When a pane is pushed upright on a glass lifter, an adjustable screw on each side of the yoke stops the lifting arm. This piece holds that screw.
- It sits on the flat outer face of the yoke's 8 mm steel cheek, which is the datum.
- The screw is a hexagon M8 × 25 with a lock nut 6.8 mm high, both 13 mm across flats. It lies parallel to the face, and its head meets the arm.
- The arm's edge lies between 2.5 and 10.5 mm off the face.
- Head and nut must turn freely beside the face.
- About 3 mm of the shank stays free between head and nut for setting.
- Push: 3 kN along the screw.
- 400 pieces a year, exposed to rain.

The piece is little more than a thread at the right distance from a wall. I saw it from 20 mm square S355 bar, 16 mm long, and tap it M8 right through.

The thread's axis stands 9 mm off the welded face, 1 mm nearer than the bar's middle. The hexagon measures 15 mm over its corners, so it turns with 1.5 mm to spare. At 9 mm the screw's centre also lands within the arm's edge, which ends at 10.5 mm.

The length suits the screw: 25 less 3 mm for setting and 6.8 mm of nut leaves 15.2 mm in the block, nearly twice the thread's diameter.

A push of 3 kN acts 9 mm from the weld. On the 20 × 16 mm foot that gives 27,000 / 853 mm³ = 32 MPa in bending. The fillets, on every side but the nut's, have less to offer: at 3 mm, with a throat of 2.1 mm, their section modulus is 279 mm³. That makes 27,000 / 279 = 97 MPa in bending and 3,000 / 109 mm² = 27.5 MPa in shear, about 100 MPa together, which they carry easily, as some 240 MPa is allowed for fillets in S355.

The part in build123d (millimetres):

```python
"""Stop block. The face welded to the cheek lies at x = -10, and the nut bears on the face at z = 0."""

from build123d import *

YOKE_INSIDE, YOKE_CHEEK_T = 94, 8
YOKE_FACE = YOKE_INSIDE / 2 + YOKE_CHEEK_T
STOP_BLOCK = 20
STOP_BLOCK_L = 16
STOP_SCREW_X = YOKE_FACE + 9
TOP = (Align.CENTER, Align.CENTER, Align.MAX)

with BuildPart() as block:
    Box(STOP_BLOCK, STOP_BLOCK, STOP_BLOCK_L, align=TOP)
    with Locations((STOP_SCREW_X - YOKE_FACE - STOP_BLOCK / 2, 0)):
        Hole(4)  # M8

result = block.part
```
